At the foot of a robot's pedestal, eight stiffeners brace a 540 mm square steel column against its floor plate, two on each face, 200 mm either side of the face's middle. Measured from the column's face and the plate's top, the plate runs out 105 mm, M20 anchors stand 55 mm out at the middle of each side and 325 mm either side of it, and on one face a door begins 205 mm up. The foot sees an overturning moment of up to 10 kN m from any direction, indoors, and 1,200 stiffeners are needed a year.

The stiffener has to carry the column's pull out to the anchors. If the column's own weld carried nothing, each would take 10 / 0.54 / 2 = 9.3 kN. At a 55 mm lever that is 0.51 kN m.

A flat triangle does this, laser-cut from 12 mm S235 and welded on. Along the column it bears on 168 mm, so it bends at 510,000 / (12 × 168² / 6) = 9 MPa. Mild steel is ample.

It is 95 mm long, which leaves 10 mm of floor plate for the weld round its toe. It is 180 mm high and stays 25 mm below the door. Both tips end 15 mm wide instead of in a point, which would burn away in welding. The inner corner is cut off by 12 × 12 mm, so that it clears the weld between column and plate.

The part in CadQuery (millimetres):

```python
"""Gusset."""

import cadquery as cq

GUSSET = (95, 180, 12)

foot, height, thickness = GUSSET

result = (
    cq.Workplane("XY")
    .polyline([(12, 0), (foot, 0), (foot, 15), (15, height), (0, height), (0, 12)])
    .close()
    .extrude(thickness)
)
```
